- Rocks a toy robot's arm and carries it on the torso. 200,000 a year, two per toy.
- Datum: the toy's middle plane; distances run outward along the shoulder axis, in mm.
- Fixed trunnion, 8.0 across, ends at 20.
- Drive link from 9.2 to 11.0: its 3.2 hole is centred 10 off the axis. Gear case wall at 8.9.
- Torso: rib from 13.6 to 14.7, bore 13.0; outer wall from 29.3, bore 10.2.
- Arm: socket from 32.1 to 43.1, bore 10.15 narrowing by 0.5° a side; then a floor 1.8 thick with a 5.2 hole.
- A friction ring, 5 inside, fills 44.9 to 46.1. A cap 2.4 thick presses it; the cap's socket is 5.2 round, 4.0 across flats, 1.0 deep, with a 2.3 × 8 screw.
- Swings 35° at 1.2 Hz. Pull 67 N outward; 20 N sideways, 80 from the axis.

One piece has to be lever, bearing and clamp, so I step it down from the inside out and mould it in acetal, which wears well in its bores.

A 2.1 mm plate fits between link and rib and carries a 3 mm pin at 10 mm radius. The barrel is 12.4 mm across and ends in a step at 29.1. That step can't pass the 10.2 mm hole, so it holds the arm against the 67 N pull.

Beyond it a 10 mm journal turns in the torso's wall and reaches 11 mm into the arm, tapered to match its socket. The side load is 20 × 80 = 1,600 N mm. On the journal, cored to 6 mm, that is about 19 MPa.

A 5 mm spigot passes the ring. Flats 3.8 mm apart key the cap, so turning the arm can't undo its screw. The bore over the trunnion is 8.3 mm, and the coring keeps most walls near 2.1 mm. Behind the step and at the journal's end 3 mm is left, nearly half as much again, which can sink in acetal and spoil the journal's fit. Before the mould is cut, the trunnion's bore must end at 27.0 instead of 26.1, and the 6 mm core at 41.0 instead of 40.1; that leaves 2.1 mm at both.

The model, in build123d:

```python
"""Shoulder hub. The left one: lever and pin, barrel, step, the journal that bears in the torso and in the arm, the spigot of the friction ring, and the flats for its cap."""

import math
from build123d import *

WALL, DRAFT, BOSS_DRAFT = 1.8, 1, 0.6
PILOT_D = 1.9
LEAD_IN = 0.3
ARM_X = 50.5
JOURNAL_D = 10
HUB_RIB_X = 13.6
HUB_D, HUB_STEP_X = 12.4, 29.1  # the shoulder hub's step lies behind the torso's wall
SHOULDER_FACE = 18.4
SLEEVE_FLOOR = 7.4
HUB_SPIGOT_D, RING_GAP = 5, 1.2  # the friction rings are squeezed by a fifth
CAP_FLATS = 3.8
CAP_KEY_H = 1
CASE_IN = 7.6
CASE_WALL = 1.3
TRUNNION_D = 8
HUB_PIN_D = 3
ARM_LEVER = 10
ARM_LINK_T = 1.8
SIDE = Plane.YZ


def tan(degrees):
    return math.tan(math.radians(degrees))


def rect(a0, a1, b0, b1, r=0):
    return [(a0, b0, r), (a1, b0, r), (a1, b1, r), (a0, b1, r)]


def corners(outline):
    """Each corner, anticlockwise, with its radius and the directions in and out."""
    if sum(p[0] * q[1] - p[1] * q[0] for p, q in zip(outline, [*outline[1:], outline[0]])) < 0:
        outline = outline[::-1]
    at = [Vector(*p[:2]) for p in outline]
    return [(p, (*outline[k], 0)[2], (p - at[k - 1]).normalized(), (at[(k + 1) % len(at)] - p).normalized()) for k, p in enumerate(at)]


def figure(outline):
    """The outline as a face, its corners rounded as far as its sides leave room."""
    bends, runs = corners(outline), []
    cuts = [r * tan(a.get_angle(b) / 2) for _, r, a, b in bends]
    room = [0.98 * (bends[k][0] - bends[k - 1][0]).length / max(cuts[k] + cuts[k - 1], 1e-9) for k in range(len(bends))]
    for k, (p, r, a, b) in enumerate(bends):
        half, fits = math.radians(a.get_angle(b)) / 2, min(1, room[k], room[(k + 1) % len(bends)])
        r, cut = r * fits, cuts[k] * fits
        runs.append((p - a * cut, p + (b - a).normalized() * (r / math.cos(half) - r), p + b * cut) if r else (p,))
    edges = []
    for run, following in zip(runs, [*runs[1:], runs[0]]):
        if len(run) == 3:
            edges.append(Edge.make_three_point_arc(*run))
        edges.append(Edge.make_line(run[-1], following[0]))
    return Face(Wire(edges))


def prism(plane, outline, start, end):
    with BuildPart() as part:
        with BuildSketch(plane.offset(start)):
            add(figure(outline))
        extrude(amount=end - start)
    return part.part


def turned(plane, profile, at=(0, 0), arc=360):
    """A profile (radius, height) revolved about a normal of the plane; an arc of 180 lies on its +y side."""
    with BuildPart() as part:
        with BuildSketch(Plane.XZ):
            add(figure(profile))
        revolve(axis=Axis.Z, revolution_arc=arc)
    return plane.location * Pos(*at) * part.part


def post(plane, at, d, start, end, taper=0):
    """A round pin, d across at start, that narrows toward end by the taper."""
    return turned(plane, [(0, start), (d / 2, start), (d / 2 - abs(end - start) * tan(taper), end), (0, end)], at)


def peg(plane, at, d, start, end, taper=DRAFT):
    """A pin that finds its hole: drafted, with a lead-in at its end."""
    r = d / 2 - abs(end - start) * tan(taper)
    return turned(plane, [(0, start), (d / 2, start), (r, end - math.copysign(LEAD_IN, end - start)), (r - LEAD_IN, end), (0, end)], at)


def mouthed(plane, at, d, mouth, floor, lead=LEAD_IN, taper=0):
    """The steel that forms a bore, d across at its mouth, with a lead-in there."""
    way, r = math.copysign(1, floor - mouth), d / 2
    return turned(plane, [(0, mouth - 0.1 * way), (r + lead + 0.1, mouth - 0.1 * way), (r, mouth + lead * way), (r - abs(floor - mouth) * tan(taper), floor), (0, floor)], at)


def pilot(plane, at, mouth, floor):
    """The cored hole in which a screw cuts its thread."""
    return post(plane, at, PILOT_D, mouth, floor, BOSS_DRAFT)


CASE_OUT = CASE_IN + CASE_WALL
ARM_LINK_X, HUB_X = CASE_OUT + 0.3, CASE_OUT + 0.5 + ARM_LINK_T
JOURNAL_END = ARM_X - SLEEVE_FLOOR
HUB_END, HUB_CORE_END = JOURNAL_END + WALL + RING_GAP, JOURNAL_END - 3

root, end, r = HUB_RIB_X - 0.3, HUB_END + CAP_KEY_H, JOURNAL_D / 2
face = ARM_X - SHOULDER_FACE
tip = r - (JOURNAL_END - face) * tan(DRAFT / 2)
with BuildPart() as hub:
    add(prism(SIDE, [(-7.2, -8.8, 6.6), (ARM_LEVER + 2.8, -2.6, 2.4), (ARM_LEVER + 2.8, 2.6, 2.4), (-7.2, 8.8, 6.6)], HUB_X, root))
    add(peg(SIDE, (ARM_LEVER, 0), HUB_PIN_D, HUB_X + 0.5, ARM_LINK_X - 0.1, 0))
    add(turned(SIDE, [(0, root), (HUB_D / 2 + 0.2, root), (HUB_D / 2, HUB_STEP_X - LEAD_IN), (HUB_D / 2 - LEAD_IN, HUB_STEP_X), (r + 0.02, HUB_STEP_X), (tip, JOURNAL_END, 0.3),
                      (HUB_SPIGOT_D / 2, JOURNAL_END), (HUB_SPIGOT_D / 2, end, 0.3), (0, end)]))
    add([prism(SIDE, rect(-3, 3, way * CAP_FLATS / 2, way * 3), HUB_END, end) for way in (1, -1)], mode=Mode.SUBTRACT)
    add([mouthed(SIDE, (0, 0), TRUNNION_D + 0.3, HUB_X, HUB_STEP_X - 3, 0.5, BOSS_DRAFT), post(SIDE, (0, 0), JOURNAL_D - 4, HUB_X, HUB_CORE_END, DRAFT / 2),
         pilot(SIDE, (0, 0), end + 0.5, HUB_CORE_END - 0.2)], mode=Mode.SUBTRACT)

result = hub.part
```
